The first layer of insulation round a furnace's heater lies against a ceramic pot 103 mm across, whose grooves hold live wire that may reach 1,340 °C in a control fault. It stands on a flat insulating floor, and the pot's rim, on which a soft gasket rests, is 136 mm above that floor; the next layer begins 63.5 mm from the axis. One 3 mm conductor with the wire's end welded under it crosses the layer outward, about 131 mm up. It must keep the wire in its grooves without loading the pot, and 3,000 are needed a year.

Soft ceramic fibre blanket follows the pot and closes the grooves without pressing hard on the ceramic. The grade is a needled felt of 128 kg/m³ rated for 1,400 °C, about 60 K above the hottest wire.

One 12 mm thickness fills the space between the pot and the next layer. The height is 136 mm, level with the pot's rim, so the gasket lies on one flat surface.

The piece is a plain strip, about 356 mm long at mid-thickness, cut by a steel-rule die and bent round the pot. It covers 355°. The 5° left open is 4.5 mm wide at the pot and 5.5 mm outside, which lets the 3 mm conductor and the wire's end through. The strip can therefore go on after the heater has been wound and welded.

CAD program (FreeCAD, mm):

```python
"""Inner wrap."""

import FreeCAD as App
import Part
from FreeCAD import Vector
from math import atan2, degrees

FLOOR_SEAT = 6.5
CARRIER_D = 103
CARRIER_H = 142.5
BLANKET = 12
WRAP_SEAMS = (5, 6.5, 0.5)
COIL_GAP = 20
TAIL_R = 2
COIL_START = 180 + COIL_GAP / 2
LEAD_R = CARRIER_D / 2 + 1.5 * BLANKET  # the conductor runs down in the middle of the next layer
WRAP_H = CARRIER_H - FLOOR_SEAT
SEAM_ANGLE = degrees(atan2(TAIL_R, LEAD_R)) - COIL_START
WRAP = (CARRIER_D / 2, WRAP_H, SEAM_ANGLE + WRAP_SEAMS[0] / 2, 360 - WRAP_SEAMS[0])  # inside radius, height, where it starts, angle


def wrap(r, height, start, angle):
    """One layer of fibre blanket round the heater."""
    profile = Part.Face(Part.makePolygon([
        Vector(r, 0, 0),
        Vector(r + BLANKET, 0, 0),
        Vector(r + BLANKET, 0, height),
        Vector(r, 0, height),
        Vector(r, 0, 0),
    ]))
    profile.rotate(Vector(0, 0, 0), Vector(0, 0, 1), start)
    return profile.revolve(Vector(0, 0, 0), Vector(0, 0, 1), angle)


result = wrap(*WRAP)
Part.show(result)
```
